This is the fixed body of a small strain wave gearhead, 1,500 a year, under 45 g and within 48 mm square. Depths run from its front end. The host's 40.5 H7 bore takes the nose, with its face at 23 and four M4 positions on a 50 mm circle, two opposite ones tapped here. Inside sit a 26 × 36 × 5 seal, flush in front; an M35 × 0.5 ring nut at 5.2 to 7.5; a steel bearing race, 34.04 mm across, at 7.5 to 12.5; and a steel gear ring, 39.02 mm across, from 24.5 to the motor face at 29.5. The ring brings four M2 × 8 screws at 45° and two 2 mm pins at 0°, all on a 35 mm circle. A 28.7 mm cup flexes 0.3 mm a side between race and ring. A 40 × 1 O-ring seals the motor face. It carries 1,150 N outward, 6.6 N m of tilt and 8.5 N m of torque, at up to 70 °C.

The mass limit calls for aluminium: the body's 13.2 cm³ weighs 36 g in 6061-T6 and would weigh 104 g in steel. It is turned from bar, with the seats for seal, race and gear ring bored in one chucking so that they share an axis.

The bores step down from the front, 36, 35 and 34 mm, so race, nut and seal all enter that way. The race stops on a shoulder left by the 31 mm cup room, which also clears the flexing cup. The gear ring's seat grips over only its last 2.2 mm and opens to 39.2 above. The pins therefore find their holes before the press begins.

The square is 43 mm, with corners left at the turned 58 mm. A groove 0.8 deep squeezes the 1 mm O-ring by 20%. It leaves 0.7 mm of wall at the flats, the thinnest place in the piece.

The part in CadQuery (millimetres):

```python
"""Housing."""

import cadquery as cq
from math import cos, radians, sin, tan

PITCH = {2: 0.4, 2.5: 0.45, 3: 0.5, 4: 0.7}
CLEARANCE = {2: 2.2, 2.5: 2.7, 4: 4.5}
DRILL_POINT = 140
PIN_D, PINS = 2, 2  # ISO 8752 spring pins, 2.3 when free, in drilled holes; a pair to each joint
EDGE = 0.3  # lead-in chamfers
BREAK = 0.2  # broken edges
NOSE_AT = 0.5
NOSE_D, NOSE_L = 40, 23
SEAL_LEAD = 0.6  # length of the bore's lead-in cone
LAND_D, LAND_L = 40.5, 3  # h7, centres the gearhead in the host
RELIEF_D, RELIEF_DEPTH = 44.5, 0.1  # dished ring round the nose's root
ROOT_R = 0.5
SQUARE, SQUARE_T, CORNER_D = 43, 6.5, 58
HOUSING_L = NOSE_L + SQUARE_T
MOUNT_CIRCLE, MOUNT_M = 50, 4
MOUNT_TAPPED, MOUNT_PLAIN = 45, 135  # each kind of hole lies on one diagonal
CUP_ROOM_D = 31
GROOVE_D, GROOVE_DEPTH = 41.6, 0.8  # the motor's adaptor squeezes the O-ring by 20%
SEAL_OD = 36
SEAL_W = 5
BALL_AT = 10.5
RACE_OD = 34
RACE_W = 2.5
RACE_AT = BALL_AT - RACE_W
NUT_M = 35
NUT_RELIEF_D, NUT_RELIEF_W, NUT_TAKE_UP = NUT_M + 0.2, 0.8, 0.5  # the thread's relief ends this far behind the nut
NUT_THREAD_END_AT = RACE_AT + NUT_TAKE_UP - NUT_RELIEF_W
RING_D, RING_T = 39, 5
RING_GRIP = 2.2
RING_MOUTH_D = RING_D + 0.2
RING_CIRCLE, RING_SCREWS, RING_ANGLE = 35, 4, 45
RING_M = 2
RING_TAP = 6
RING_DRILL = 7
RING_PIN_DEPTH = 3.5


def polar(radius, angle):
    return radius * cos(radians(angle)), radius * sin(radians(angle))


def spaced(count, first=0):
    return [first + k * 360 / count for k in range(count)]


def point_length(d):
    return d / 2 / tan(radians(DRILL_POINT / 2))


def tap_drill(m):
    return round(m - PITCH[m], 2)


def turned(*points):
    """A solid of revolution about z, from the (radius, z) corners of its section."""
    return cq.Workplane("XZ").polyline(points).close().revolve()


def blind_hole(d, depth, core_depth=None):
    """A hole along +z, with its countersink and drill point. A tapped one has a core hole that goes deeper."""
    core = tap_drill(d) if core_depth else d
    beyond = [(core / 2, depth), (core / 2, core_depth)] if core_depth else []
    return turned((0, 0), (d / 2 + BREAK, 0), (d / 2, BREAK), (d / 2, depth), *beyond,
                  (0, (core_depth or depth) + point_length(core))).val()


def rear(z):
    """A workplane on a rear face, looking into the piece."""
    return cq.Workplane(cq.Plane((0, 0, z), (1, 0, 0), (0, 0, -1)))


def places(circle, count, first=0):
    return [polar(circle / 2, a) for a in spaced(count, first)]


def mount_places(first):
    return places(MOUNT_CIRCLE, 2, first)


relief, seat = NUT_THREAD_END_AT - NOSE_AT, BALL_AT + RACE_W - NOSE_AT
step = NOSE_L - LAND_L
land_edge = (LAND_D - NOSE_D) / 2
floor = NOSE_L + RELIEF_DEPTH

# Square flange, its corners left at the turned diameter
housing = (
    cq.Workplane("XY", origin=(0, 0, NOSE_L))
    .rect(SQUARE, SQUARE)
    .extrude(SQUARE_T)
    .intersect(cq.Workplane("XY").circle(CORNER_D / 2).extrude(HOUSING_L + 1))
    .faces("|Z")
    .edges()
    .chamfer(BREAK)
    .cut(turned((0, NOSE_L), (RELIEF_D / 2, NOSE_L), (LAND_D / 2, floor), (0, floor)))
)

# Nose with its centring land
nose = turned((0, 0), (NOSE_D / 2 - EDGE, 0), (NOSE_D / 2, EDGE), (NOSE_D / 2, step - land_edge),
              (LAND_D / 2, step), (LAND_D / 2, floor), (0, floor))
housing = (
    housing.union(nose)
    .edges(cq.selectors.NearestToPointSelector((0, 0, floor)))
    .fillet(ROOT_R)
)

# Seat of the seal, thread of the race nut, and seats of outer race, circular spline and O-ring
ring, groove = HOUSING_L - RING_T, HOUSING_L - GROOVE_DEPTH
relief_end = relief + NUT_RELIEF_W
bore = turned(
    (0, 0), (SEAL_OD / 2 + EDGE, 0), (SEAL_OD / 2, SEAL_LEAD), (SEAL_OD / 2, SEAL_W),
    (NUT_M / 2, SEAL_W), (NUT_M / 2, relief), (NUT_RELIEF_D / 2, relief), (NUT_RELIEF_D / 2, relief_end),
    (RACE_OD / 2 + BREAK, relief_end), (RACE_OD / 2, relief_end + BREAK), (RACE_OD / 2, seat),
    (CUP_ROOM_D / 2, seat), (CUP_ROOM_D / 2, ring),
    (RING_D / 2, ring), (RING_D / 2, ring + RING_GRIP), (RING_MOUTH_D / 2, ring + RING_GRIP + EDGE),
    (RING_MOUTH_D / 2, groove - BREAK), (RING_MOUTH_D / 2 + BREAK, groove),
    (GROOVE_D / 2, groove), (GROOVE_D / 2, HOUSING_L), (0, HOUSING_L),
)
housing = housing.cut(bore)

# Corner holes: two M4, two for M4 screws to pass
front_face = rear(NOSE_L)
rear_face = cq.Workplane("XY", origin=(0, 0, HOUSING_L))
for angle, d in ((MOUNT_TAPPED, MOUNT_M), (MOUNT_PLAIN, CLEARANCE[MOUNT_M])):
    # Angles run the other way round on the face that looks down
    for face, way in ((front_face, -1), (rear_face, 1)):
        housing = (
            housing.copyWorkplane(face)
            .pushPoints(mount_places(way * angle))
            .cskHole(d, d + 2 * BREAK, 90, SQUARE_T)
        )

# Screws and pins of the circular spline
screw_hole = blind_hole(RING_M, RING_TAP, RING_DRILL)
pin_hole = blind_hole(PIN_D, RING_PIN_DEPTH)
housing = (
    housing.copyWorkplane(rear(ring))
    .polarArray(RING_CIRCLE / 2, RING_ANGLE, 360, RING_SCREWS)
    .cutEach(lambda loc: screw_hole.moved(loc), True)
)
housing = (
    housing.copyWorkplane(rear(ring))
    .polarArray(RING_CIRCLE / 2, 0, 360, PINS)
    .cutEach(lambda loc: pin_hole.moved(loc), True)
)

result = housing
```
